Three of these bring the phases of a 200 V motor from its potted winding up to the power plug; 300,000 a year.

Heights are above the motor's axis, depths behind the wiring board's front face:
- Wiring board: 1 mm thick, with a 1.2 mm hole for each contact at a height of 19.2 mm; soldered at the board
- Plug socket: its middle is at a depth of 4.8 mm. It is pushed down over the contacts once they stand. Its 1.15 mm holes, with funnels, start at a height of 20.9 mm.
- The plug needs the contact's tip at 25.6 mm
- Neighbouring contacts are 3.6 mm apart
- Current: 2.4 A continuous, 9.3 A peak
- The resin round the board holds the lower end

The contact leaves the board rearward and must end pointing up, so the simplest form is one bent wire, with no joint in the current's path. Brass C260 bends, solders and springs well enough.

A 1 mm wire fits both holes and has 0.785 mm². That gives 3.1 A/mm² continuous and 11.8 A/mm² at peak. Between neighbours 2.6 mm of air remains.

The tail is 5.1 mm from the corner, so it comes 0.3 mm through the board for soldering. The prong is 6.4 mm, from 19.2 up to 25.6 mm. They meet at 90°, with a bend radius of 1.5 mm on the wire's centre line. The bend ends at 20.7 mm, just below the socket's foot, so only straight wire enters the holes.

Both ends have a 0.2 mm chamfer, which helps them into board, funnel and plug.

CAD program (CadQuery, mm):

```python
"""Power contact."""

import math
import cadquery as cq

FRAME_AT = 10.5
FRAME_LEN = 37
REAR_AT = FRAME_AT + FRAME_LEN
SHEET, SHEETS = 0.35, 100
STACK = round(SHEET * SHEETS, 2)
CORE_AT = 13.9
CHEEK_H = (2.7, 4.8)
WIRING_AT = CORE_AT + STACK + CHEEK_H[1]
WINDOW_Z = 11
PRONG_D, PRONG_BEND, PRONG_POINT = 1, 1.5, 0.2  # the contacts are bent from wire
PHASE_Y = 19.2
PHASE_TIP = 25.6
PHASE_OUT = 0.3


def polar(r, angle):
    return r * math.cos(math.radians(angle)), r * math.sin(math.radians(angle))


SOCKET_AT = REAR_AT + WINDOW_Z
PHASE_CONTACT = (PHASE_TIP - PHASE_Y, SOCKET_AT - WIRING_AT + PHASE_OUT, 90)  # prong, tail, and the bend between them


def make_contact(prong, tail, bend):
    """The origin is the corner of the bend; the prong stands along Z and the tail leaves toward +X."""
    setback = PRONG_BEND * math.tan(math.radians(bend / 2))  # from the corner to where the bend starts
    wire = (
        cq.Workplane("XZ")
        .moveTo(0, prong)
        .lineTo(0, setback)
        .tangentArcPoint(polar(setback, bend - 90), relative=False)
        .lineTo(*polar(tail, bend - 90))
    )
    return (
        cq.Workplane("XY", origin=(0, 0, prong))
        .circle(PRONG_D / 2)
        .sweep(wire)
        .faces("%PLANE")
        .edges()
        .chamfer(PRONG_POINT)
    )


result = make_contact(*PHASE_CONTACT)
```
